In a prosthetic foot, one spring carries the heel. It hangs under the ankle plate and presses on a foam cushion.

Datum: the centre of the front bolt, on the face that meets the plate's spacers. That face rises 7° towards the rear. Two M8 × 22 bolts, 19 mm apart along it, come up from below into the plate, so they and a key need room. The spacers are 16 mm across and 1.6 mm thick, and between them and the plate lies the toe spring, 5.8 mm thick.

The cushion's top is level, 52.8 mm below the datum. It runs from 7 to 51 mm behind it and is 48 mm wide.

Stay within 28 mm ahead of the datum, where the toe spring passes, and 51.5 mm behind it. Ribs in the foot's shell stand 49 mm apart.

Proof load is 2,490 N upwards, 46 mm behind the datum. It should give slightly at each step. Sweat and damp are normal. 5,000 a year.

Plate and cushion lie one above the other, so the leaf is a C, open to the rear. The opening leaves nearly 39 mm under the bolts' seats, enough to bring them in from the side and push them up.

Its side profile is the same across the full 48 mm, so it is sawn from a 7075 extrusion. Only the tip's 8 mm corners and two 8.5 mm bolt holes are machined, and it is anodised.

The lower arm tapers from about 8 mm at the front to 3 mm at the tip. Thickness thus follows the bending moment, and the proof stress stays near 265 MPa over the front half of its straight part and falls towards the tip. Inside the lower bend it reaches about 335 MPa. The upper arm is 7 mm thick. At the front bolt hole the stress is 2,490 × 46 / 323 mm³ = 355 MPa across the section. At the hole's edge it can peak at 1.86 times that, 660 MPa, so under the proof load the metal may yield there, though only locally. A fatigue test of the bolted leaf must still show that steps start no crack there. Away from the hole the stress is highest just ahead of it, inside the upper bend, where the 8 mm radius adds about 26%: 2,490 × 53 / 392 mm³ × 1.26 = 424 MPa, against a yield of about 500.

The leaf itself gives an estimated 2 mm under a heavy wearer. The cushion supplies most of the softness.

The model, in build123d:

```python
"""Heel leaf. The origin is at floor level, 52.9 mm ahead of the brief's datum and 90.8 mm below it; x points to the rear and z up."""

import math
from build123d import *

def sin(degrees):
    return math.sin(math.radians(degrees))


def tan(degrees):
    return math.tan(math.radians(degrees))


KNEE_HEIGHT = 522
SHIN_LEAN = 7  # degrees by which the ankle plate's face rises towards the rear
ANKLE_LAND = -411
THIGH = Pos(0, 0, KNEE_HEIGHT)
SHIN = THIGH * Rot(0, -SHIN_LEAN, 0)
FOOT_TOP = 103
MOUNT_FACE = -16
FOOT_BOLTS = (0, 19)
LEAF_HALF = 24
LEAF_TAIL = 30
LEAF_CORNER = 8
BOLT_HOLE = 8.5
SPACER_THICK = 1.6
TOE_ROOT = 5.8
HEEL_ROOT = 7
HEEL_TIP = 104
HEEL_UNDER, LEAF_STACK = TOE_ROOT + SPACER_THICK, TOE_ROOT + SPACER_THICK + HEEL_ROOT
MOUNT = SHIN * Pos(0, 0, ANKLE_LAND + MOUNT_FACE)


def under_mount(x, depth, *corner):
    """A corner of a side outline, from its distance behind the front bolt and its depth below the ankle plate."""
    point = (MOUNT * Pos(x, 0, -depth)).position
    return point.X, point.Z, *corner


HEEL_CUSHION_TOP = 38
HEEL_END = [(HEEL_TIP, HEEL_CUSHION_TOP, 0.5), (HEEL_TIP, HEEL_CUSHION_TOP + 3, 1.5)]
HEEL_LEAF = [under_mount(LEAF_TAIL - 2, HEEL_UNDER, 1.5), under_mount(-22, HEEL_UNDER, 16), (32, HEEL_CUSHION_TOP, 24), *HEEL_END, (40.6, HEEL_CUSHION_TOP + 8.4, 16),
             under_mount(-14.4, LEAF_STACK, 8), under_mount(LEAF_TAIL - 2, LEAF_STACK, 1.5)]


def path(corners, closed=True):
    """The lines and arcs through a list of corners."""
    edges, ends = [], []
    for before, corner, after in zip(corners[-1:] + corners, corners, corners[1:] + corners[:1]):
        p, size = Vector(*corner[:2]), corner[2] if len(corner) > 2 else 0
        if not size:
            ends.append((p, p, None))
            continue
        a, b = (Vector(*before[:2]) - p).normalized(), (Vector(*after[:2]) - p).normalized()
        half = a.get_angle(b) / 2
        first, last = (p + way * (size / tan(half) if size > 0 else -size) for way in (a, b))
        ends.append((first, last, Edge.make_three_point_arc(first, p + (a + b).normalized() * (size / sin(half) - size), last) if size > 0 else Edge.make_line(first, last)))
    for k in range(1, len(corners) + closed):
        corner, start, (end, _, turn) = corners[k % len(corners)], ends[k - 1][1], ends[k % len(corners)]
        chord = end - start
        if len(corner) > 3:
            sag = math.copysign(abs(corner[3]) - math.sqrt(max(corner[3] ** 2 - chord.length**2 / 4, 0)), corner[3])
            edges.append(Edge.make_three_point_arc(start, (start + end) / 2 + Vector(-chord.Y, chord.X).normalized() * sag, end))
        elif chord.length > 1e-6:
            edges.append(Edge.make_line(start, end))
        edges += [turn] if turn else []
    return edges


def outline(corners):
    face = Face(Wire(path(corners)))
    return face if face.normal_at().Z > 0 else -face


def section(corners):
    return Plane.XZ * outline(corners)


def across(corners, y0, y1):
    """A side outline as a solid from y0 to y1."""
    return Solid.extrude(Plane.XZ.offset(-y0) * outline(corners), (0, y1 - y0, 0))


def hole(at, along, d, depth, **more):
    """A drilled hole, its depth to the end of the full diameter; more: tap and tap_depth, ream or countersink."""
    return {"at": list(at), "along": list(Vector(along).normalized()), "d": d, "depth": depth, **more}


def drilled(holes):
    """What drills, reamers and taps take away."""
    cuts = []
    for h in holes:
        r, plane = h.get("ream", h["d"]) / 2, Plane(h["at"], z_dir=h["along"])
        cuts.append(plane * Solid.revolve(section([(0, 0), (r, 0), (r, h["depth"]), (0, h["depth"] + r / tan(59))]), 360, Axis.Z))
        if "countersink" in h:
            cuts.append(Solid.make_cone(h["countersink"] / 2, 0, h["countersink"] / 2, plane))
        if "tap" in h:
            cuts.append(Solid.make_cylinder(h["tap"] / 2, h["tap_depth"], plane))
    return cuts


def leaf_holes(under, thick):
    return [hole((MOUNT * Pos(x, 0, -under)).position, -Plane(MOUNT).z_dir, BOLT_HOLE, thick + 1) for x in FOOT_BOLTS]


def leaf_tip(tip, root):
    """The rounded end of a leaf, seen from above."""
    half = math.copysign(LEAF_HALF, tip)
    return [(root, -half), (tip, -half, LEAF_CORNER), (tip, half, LEAF_CORNER), (root, half)]


HEEL_HOLES = leaf_holes(HEEL_UNDER, HEEL_ROOT)
corners = HEEL_LEAF
plan = leaf_tip(HEEL_TIP + 0.02, 0)
holes = HEEL_HOLES
draft = 0

with BuildPart() as piece:
    with BuildSketch():
        add(outline(plan))
    extrude(amount=FOOT_TOP + 5, taper=draft)
    add(across(corners, -LEAF_HALF - 1, LEAF_HALF + 1), mode=Mode.INTERSECT)
    for cut in drilled(holes):
        add(cut, mode=Mode.SUBTRACT)

result = piece.part
```
